Between gear and motor of a robot arm's joint a part must join both housings and carry the front bearing of the motor's rotor. All on the joint's axis: the gear's fixed ring brings a pilot of 47.98 mm, 0.9 high, and six M3 screws on a 54 mm circle that reach 5 mm past its face; the motor housing brings a bore of 50.05 mm and four M3 screws on a 61.5 mm circle, turned by 45°, that reach 4.3 mm past its own. The bearing is 12 x 21 x 5 mm, its motor-side face 7.5 mm from the gear ring's face, with a wave washer (17 x 20.6, 0.6 high when fitted) on its gear side. Peak torque is 37 N m, the joint must pass a 69.5 mm opening, and 180 are needed a year.

Everything here is round and must run true to one axis, so the plate is turned from aluminium 6061-T6, in two set-ups.

It is a 68 mm disc, 6 mm thick. Both sets of M3 screws find their thread in it from opposite sides, and neither tip comes out. The peak torque passes through both sets: it puts 37 / 0.027 / 6 = 228 N on each of the six screws, and 37 / 0.03075 / 4 = 301 N on each of the four. Their clamping carries this by friction: an M3 screw of class 8.8, fully tightened, clamps with about 2.3 kN, which at a friction of 0.15 holds 345 N.

A spigot of 50.13 mm, 1.5 mm long, presses into the motor housing with 0.08 mm of interference. The 21 mm bearing seat opens on the same side, so spigot and seat are cut in one set-up and the rotor runs true in its stator. The seat is 5.6 mm deep, for the bearing and the washer. A lip with a 17 mm hole backs the washer and lets the rotor's shaft through.

On the gear side a 48 mm recess, 1 mm deep, takes the ring's pilot.

CAD program (build123d, mm):

```python
"""Large bearing plate.

z = 0 is the joint's output face: the gear ring's face lies at z = -29.5, and the motor toward -z.
"""

import math
from types import SimpleNamespace
from build123d import *

def sin(angle):
    return math.sin(math.radians(angle))


def cos(angle):
    return math.cos(math.radians(angle))


def tan(angle):
    return math.tan(math.radians(angle))


def polar(radius, angle):
    return radius * cos(angle), radius * sin(angle)


def sense(points):
    """1 if the points run anticlockwise, else -1."""
    return math.copysign(1, sum(a[0] * b[1] - a[1] * b[0] for a, b in zip(points, [*points[1:], points[0]])))


def outline(points, plane=Plane.XY):
    """A face through points (u, v), or (u, v, corner radius)."""
    points, corners, edges = list(points)[:: int(sense(points))], [], []
    for a, b, c in zip([points[-1], *points], points, [*points[1:], points[0]]):
        corner = Vector(b[:2])
        u, v = (Vector(a[:2]) - corner).normalized(), (Vector(c[:2]) - corner).normalized()
        radius, half = b[2] if len(b) == 3 else 0, u.get_angle(v) / 2
        corners.append((corner + u * (radius / tan(half)), corner + v * (radius / tan(half)), radius and corner + (u + v).normalized() * (radius / sin(half) - radius)))
    for (start, end, crown), (onward, _, _) in zip(corners, [*corners[1:], corners[0]]):
        if (end - start).length > 1e-6:
            edges.append(Edge.make_three_point_arc(start, crown, end))
        if (onward - end).length > 1e-6:
            edges.append(Edge.make_line(end, onward))
    return plane * Face(Wire(edges))


def bores(places, diameter, depth=12, above=3):
    """Drilled holes under places."""
    return [place * Solid.make_cylinder(diameter / 2, depth + above, Plane.XY.offset(-depth)) for place in places]


def up(x, y, z):
    return Location((x, y, z))


def down(x, y, z):
    return Location((x, y, z), (180, 0, 0))


def circle_of(radius, count, first=0):
    return [polar(radius, first + k * 360 / count) for k in range(count)]


def broken(profile, size=0.3):
    """A turned profile (radius, z) with a lead-in chamfer on every square outside corner."""
    turn, points = sense(profile), []
    for a, b, c in zip([profile[-1], *profile], profile, [*profile[1:], profile[0]]):
        u, v = Vector(b) - Vector(a), Vector(c) - Vector(b)
        if size and b[0] and abs(u.dot(v)) < 1e-6 and u.cross(v).Z * turn > 0 and min(u.length, v.length) > 2 * size + 0.1:
            points += [(round(p.X, 4), round(p.Y, 4)) for p in (Vector(b) - u.normalized() * size, Vector(b) + v.normalized() * size)]
        else:
            points.append(b)
    return points


def stepped(outside, inside):
    """The profile of a round piece from its steps (diameter, z at which it ends), both listed from the top face down."""
    def stairs(steps):
        return [p for (_, z0), (d, z1) in zip(steps, steps[1:]) for p in ((d / 2, z0), (d / 2, z1))]

    top, bottom = outside[0], outside[-1][1]
    return broken(stairs([(0, top), *outside[1:]]) + stairs([(0, top), *inside[:-1], (inside[-1], bottom)])[::-1])


def turned(profile):
    with BuildPart() as piece:
        with BuildSketch(Plane.XZ):
            add(outline(profile))
        revolve(axis=Axis.Z)
    return piece.part


LARGE = SimpleNamespace(
    name="Large", d=62, flange=68, can=55, mount=61.5, hub=40, hub_pcd=31, hub_screw=4, seal=47, bracket=12.7,
    bearing=(25, 41), cup=43, cup_pilot=11, cup_pcd=18.5, cup_screw=3, spline=60, spline_pcd=54, spline_pilot=48, spline_z=(-24.5, -29.5),
    stator=50, stack_z=(-40.5, -50.5), gap=35, rotor=26, poles=20, slots=18, windings=3, ratio=120, rated=24, peak=37,
)
CAP_Z = -4.5
PLATE_Z = -35.5
ROTOR_BEARING = (12, 21, 5)
FRONT_BEARING_Z = -37
WAVE_WASHER = (17, 20.6, 0.6)  # as fitted; it presses the bearing toward the motor


def bolt_circle(pcd, count, z, first=0, place=up):
    return [place(x, y, z) for x, y in circle_of(pcd / 2, count, first)]


def through_bolts(size, z=CAP_Z):
    return bolt_circle(size.spline_pcd, 6, z)


def mount_holes(size, z):
    return bolt_circle(size.mount, 4, z, 45, down)


size = LARGE

top, seat_z = size.spline_z[1], FRONT_BEARING_Z + ROTOR_BEARING[2] + WAVE_WASHER[2]
with BuildPart() as plate:
    add(turned(stepped([top, (size.flange, PLATE_Z), (size.stator + 0.13, FRONT_BEARING_Z)], [(size.spline_pilot, top - 1), (WAVE_WASHER[0], seat_z), ROTOR_BEARING[1]])))
    add(bores(through_bolts(size, top), 3) + bores(mount_holes(size, PLATE_Z), 3), mode=Mode.SUBTRACT)

result = plate.part
```
